- This is the tail of a small desk figure, there for looks: from behind, the figure should read as an animal.
- It mates with a flat, upright rear wall. The wall has a blind socket of diameter 8.3, 5.8 deep, with a flat on its underside 3.55 below the centre. The socket's mouth is chamfered by 0.3.
- The socket's centre lies 7 mm above the desk and 41 mm below the top of the body.
- It may reach at most 29 mm behind the wall, must not touch the desk, and stays below the top of the body.
- The whole figure weighs 65 g and may fall 750 mm onto its tail. Users will also pick it up by it.
- Dry indoor use; 400 a year, without moulds.

The tail has to look alive and still take a knock, so it is thickest where it bends most. It starts 9.5 mm thick, which also covers the 8.9 mm mouth of the socket, and thins to a neck of 4.2 mm. It leaves the wall square, swings 30 degrees to one side and climbs 23 mm to a round tip of 4.6 mm that curls back. Its furthest point is 19.5 mm behind the wall, well inside the 29 allowed.

A peg 8 mm across and 5.5 long leaves 0.15 mm all round for epoxy. Its flat sets the direction of the swing, so the assembler cannot glue it in turned.

I print it in PETG, solid, standing on the peg, with a brim and with support under the rise and the curl. The layers then lie across the root, which is weak in bending. The peg is weaker still: it carries the bending at the wall, and at 8 mm with its flat it has a section modulus of only 46 mm³ against the root's 84. A drop test has to show whether root and peg hold.

The part in build123d (millimetres):

```python
"""Tail. The origin is the socket's centre on the face of the wall, 7 mm above the desk; X points away from the wall, Z up."""

from math import cos, radians, sin
from build123d import *

BED_EDGE = 0.3
TAIL_SWING = 30  # toward -Y, left as seen from behind
TAIL_TIP = (19.8, 23)  # along the swing, up
TAIL_RISE, TAIL_EASE = 45, 9  # slope at the tip; how far the spine holds its heading at each end
ROOT_D = 9.5
NECK_D, TAIL_SECTIONS = 4.2, 11
TIP_D = 4.6
CURL_L, CURL_D, CURL_DROP = 3.6, 3.8, 18  # the tip turns back toward the case
PEG_D = 8
PEG_FLAT = 3.4
PEG_L = 5.5


def station(x):
    """The plane parallel to the wall at x: its X is the tail's Y, its Y the tail's Z."""
    return Plane.YZ.offset(x)


def peg_outline(gap):
    with BuildSketch() as outline:
        Circle(PEG_D / 2 + gap)
        with Locations((0, -PEG_FLAT - gap - PEG_D / 2)):
            Rectangle(2 * PEG_D, PEG_D, mode=Mode.SUBTRACT)
    return outline.sketch


along, up = Vector(cos(radians(TAIL_SWING)), -sin(radians(TAIL_SWING)), 0), Vector(0, 0, 1)
tip = along * TAIL_TIP[0] + up * TAIL_TIP[1]
rise = along * cos(radians(TAIL_RISE)) + up * sin(radians(TAIL_RISE))
curl = -along * cos(radians(CURL_DROP)) - up * sin(radians(CURL_DROP))
with BuildLine() as spine:
    Bezier((0, 0, 0), (TAIL_EASE, 0, 0), tip - rise * TAIL_EASE, tip)
with BuildPart() as tail:
    for k in range(TAIL_SECTIONS):
        share = k / (TAIL_SECTIONS - 1)
        heading = spine.line % share
        with BuildSketch(Plane(spine.line @ share, x_dir=heading.cross(heading.cross(up)), z_dir=heading)):
            Circle((NECK_D + (ROOT_D - NECK_D) * (1 - share) ** 2) / 2)
    loft()
    # The curled tip: a drop, with its thick end on the spine
    lean = (TIP_D - CURL_D) / 2 / CURL_L
    flank = Vector(lean, (1 - lean**2) ** 0.5)
    with BuildSketch(Plane(tip, x_dir=curl, z_dir=along.cross(up))):
        with BuildLine():
            RadiusArc((-TIP_D / 2, 0), flank * (TIP_D / 2), TIP_D / 2)
            Line(flank * (TIP_D / 2), Vector(CURL_L, 0) + flank * (CURL_D / 2))
            RadiusArc(Vector(CURL_L, 0) + flank * (CURL_D / 2), (CURL_L + CURL_D / 2, 0), CURL_D / 2)
            Line((CURL_L + CURL_D / 2, 0), (-TIP_D / 2, 0))
        make_face()
    revolve(axis=Axis(tip, curl))
    # Keyed peg
    with BuildSketch(station(0)):
        add(peg_outline(0))
    extrude(amount=-PEG_L)
    chamfer(tail.faces().sort_by(Axis.X)[0].edges(), BED_EDGE)

result = tail.part
```
